- This rail joins two legs low down at the end of an outdoor table and supports the ends of the shelf slats.
- Datum: midway between the legs, at mortise centre height, 150 mm above the floor.
- Leg faces 400 mm apart, each with a round-ended mortise 37 mm high, 8.2 mm wide and 26 mm deep.
- An M6 bolt runs lengthwise of the table through each mortise, at datum height, 12.5 mm inside the leg's face.
- Slat undersides 20 mm above the datum.
- Loads: up to 250 N from a soil bag set down over its middle; 10.4 Nm at each end when the table's edge is pushed with 100 N.
- Wet soil and rain.
- Quantity: 4,000 a year.

The slats fix the top edge at 20 mm above the mortise centre. A 40 mm high rail puts its tenons in the middle, so both edges are machined alike. It is 20 mm thick, in oiled acacia; the bag gives 250 x 400 / 4 / 5,333 = 4.7 MPa.

The tenons are 30 x 8 x 25 mm, glued. Each has a 7 mm hole, 12.5 mm from the shoulder, for the passing bolt. The bolt then pins the tenon and still holds the rail in the leg if the glue lets go.

The router cuts the tenons with the rail lying flat and runs out 3.5 mm into both edges at the shoulder, so the joint closes tight. The tenon's neck is therefore 23 mm high and is the weakest section: 10,400 / (8 x 23² / 6) = 15 MPa under the push. Sound acacia takes that, but knots must be kept out of the ends.

CAD program (CadQuery, mm):

```python
"""End rail, lying flat: the origin is the brief's datum, x runs from leg to leg, and the rail's height lies along y."""

import cadquery as cq

EASE = 1.5  # radius on the edges of the wood
END_RAIL_TENON = (30, 8, 25)
RELIEF_R = 3.5  # the cutter runs out into both edges of a tenon, so that its shoulders close
BOLT_HOLE = 7
FRAME_D = 500
LEG_D = 50
END_SPAN = FRAME_D - 2 * LEG_D
SLAT_W = 88
SLAT_GAP = 2.5
SLAT_YS = [i * (SLAT_W + SLAT_GAP) for i in range(-2, 3)]
SHELF_D = 2 * SLAT_YS[-1] + SLAT_W
RAIL_T, END_RAIL_H, END_RAIL_T = 25, 40, 20
RAIL_Y = (SHELF_D - RAIL_T) / 2
ENDS = (-1, 1)


def board(length, width, height):
    """Moulded stock along x, with eased edges."""
    return cq.Workplane("XY").box(length, width, height).edges("|X").fillet(EASE)


def tenoned(length, width, height, tenon):
    """A board with a tenon beyond each end."""
    wide, thick, long = tenon
    shoulder, edge = length / 2, wide / 2
    tongue = (
        cq.Workplane("XY")
        .moveTo(shoulder, -edge)
        .threePointArc((shoulder + RELIEF_R, RELIEF_R - edge), (shoulder + 2 * RELIEF_R, -edge))
        .lineTo(shoulder + long, -edge)
        .lineTo(shoulder + long, edge)
        .lineTo(shoulder + 2 * RELIEF_R, edge)
        .threePointArc((shoulder + RELIEF_R, edge - RELIEF_R), (shoulder, edge))
        .close()
        .extrude(thick / 2, both=True)
    )
    return board(length, width, height).union(tongue).union(tongue.mirror("YZ"))


bolt_holes = (
    cq.Workplane("XY")
    .pushPoints([(end * RAIL_Y, 0) for end in ENDS])
    .circle(BOLT_HOLE / 2)
    .extrude(END_RAIL_T, both=True)
)

result = tenoned(END_SPAN, END_RAIL_H, END_RAIL_T, END_RAIL_TENON).cut(bolt_holes)
```
